- Job: joins the steering stem of a three-wheeled tractor to the two legs of its front wheel fork, and ends the steering travel at 60° each way.
- Datum: the steering axis, and the crown's top face at height 0.
- Stem: a 70 mm flange rests on the top face; a 30 mm spigot reaches 8 mm below it.
- Legs: steel plates 8 mm thick and 90 mm wide, standing 45 to 53 mm either side of the axis, welded on from below.
- Above: a chain sprocket on the flange; sprocket and the chain on it reach a radius of 73 mm. Where the chain runs off to the rear, a separate guard covers it. Fingers and dirt must be kept from it from below.
- Stops: two fixed 16 mm studs, 50 mm ahead of the axis and 122.6 mm to each side, reaching down to -8 mm.
- Loads: 2,400 N from the wheel; 70 N m of steering torque against a stop.
- Wet floors. 60 a year.

One flat plate can do all three jobs: carry the legs, cover the chain and meet the stops. It is laser-cut from 8 mm S235, welded to stem and legs, then zinc plated.

A disc of 156 mm covers the sprocket and the chain on it with 5 mm to spare and still reaches past the outer corners of both legs. The bore is 30.3 mm, so the spigot drops in and centres the stem for welding. Its 8 mm depth ends flush with the plate.

For the stops, a tongue 20 mm wide reaches 145 mm forward. At 60° its flank meets the stud 131 mm from the axis, where 70 N m gives 534 N. At the tongue's root, 54 mm further in, that is 534 x 54/533 = 54 MPa. Radii of 5 mm ease the root and the tip. The wheel's load bends the plate only between flange and legs, a lever of about 14 mm.

The model, in OpenSCAD:

```openscad
// Fork crown.

$fn = 192;

FORK_T = 8;
TONGUE_W = 20;
TONGUE_L = 145;
STEM_D = 30;
CROWN_R = 78;  // the crown covers the large sprocket from below
FILLET_R = 5;
eps = 0.01;

module tongue() {
    hull() {
        translate([-TONGUE_W / 2, -1])
            square([TONGUE_W, 1]);
        for (x = [-1, 1])
            translate([x * (TONGUE_W / 2 - FILLET_R), -TONGUE_L + FILLET_R])
                circle(FILLET_R);
    }
}

module crown_outline() {
    // round the inner corners where the tongue leaves the crown
    offset(r = -FILLET_R)
        offset(delta = FILLET_R)
            union() {
                circle(CROWN_R);
                tongue();
            }
}

module crown() {
    difference() {
        translate([0, 0, -FORK_T])
            linear_extrude(FORK_T)
                crown_outline();
        translate([0, 0, -FORK_T - eps])
            cylinder(r = STEM_D / 2 + 0.15, h = FORK_T + 2 * eps);
    }
}

crown();
```
